A plate shaker's deck circles 1 mm off its motor's axis at 3,000 rpm. Deck and plate together act like 0.55 kg at that radius, and this part has to cancel them. It is carried by the crank, on a steel spigot 11.04 mm in diameter and 5 mm long, whose centre is also 1 mm off the motor's axis, toward the deck's side. Everything turns in a round well of 59 mm diameter, centred on the motor's axis; the floor is 0.5 mm below the spigot's lower end, and the deck's underside is 4 mm above its upper end. It goes on from below, against a shoulder. Spilled buffer can get in. We make 150 shakers a year, with one in each.

The part must supply 0.55 kg mm, with little height to do it in. Moment grows with the cube of the radius, so I go as wide as the well allows: a half disc of 28 mm radius about the motor's axis, 1.5 mm clear of the wall. In 5 mm stainless steel, net of the boss on the other side, it gives about 0.55 kg mm while weighing only some 50 g. Aluminium would give a third of that. Stainless also stands the spilled buffer.

The outline is flat, so it is laser-cut from 5 mm plate, the full length of the spigot. A 20 mm round boss surrounds the bore and leaves a 4.5 mm wall.

At speed the weight pulls with 0.00055 x 314² = 54 N. The bore is reamed to 11 mm for a press fit with 0.04 mm interference, so no screw can work loose. A 0.3 mm lead-in on the upper side starts it straight. Nothing on the round spigot sets the weight's angle, though, and each degree off leaves 54 × 0.0175 = 0.9 N of shake. So it is pressed on in a jig that holds its straight edges square to the line through the spigot's and the motor's axes, with the half disc away from the deck's side. Those axes are only 1 mm apart, too close to aim by, so the jig takes the line from the crank's set-screw hole, which faces the deck's side 3 mm above the weight: a long M3 screw, tightened there against a 6 mm pin in the crank's bore, lies in a slot of the jig. I allow 1 degree, which is 56 × 0.0175 = 1 mm over the length of the straight edges, and easily held.

CAD program (OpenSCAD, mm):

```openscad
// Counterweight. The spigot's axis is at x = y = 0, and its lower end at z = 34; the motor's axis is at x = -1, and the deck's side is +x.

$fn = 192;

THROW = 1;
WEIGHT_R = 28;
WEIGHT_LOW = 34;
WEIGHT_TOP = 39;
HUB_D = 20;
BORE_D = 11;
BORE_LEAD = 0.3;
eps = 0.01;

// A bore for a fit, with its lead-in, down from the origin.
module seat(d, depth, lead = 0.5) {
    translate([0, 0, -depth - eps])
        cylinder(h = depth + 2 * eps, d = d);
    translate([0, 0, -lead])
        cylinder(h = lead + eps, r1 = d / 2, r2 = d / 2 + lead + eps);
}

module outline() {
    difference() {
        translate([-THROW, 0])
            circle(r = WEIGHT_R);
        // leaves the straight edges, which the press jig holds square to x
        translate([-THROW, -WEIGHT_R - 1])
            square([WEIGHT_R + 1, 2 * WEIGHT_R + 2]);
    }
    circle(d = HUB_D);
}

module weight() {
    difference() {
        translate([0, 0, WEIGHT_LOW])
            linear_extrude(WEIGHT_TOP - WEIGHT_LOW)
                outline();
        translate([0, 0, WEIGHT_TOP])
            seat(BORE_D, WEIGHT_TOP - WEIGHT_LOW, BORE_LEAD);
    }
}

weight();
```
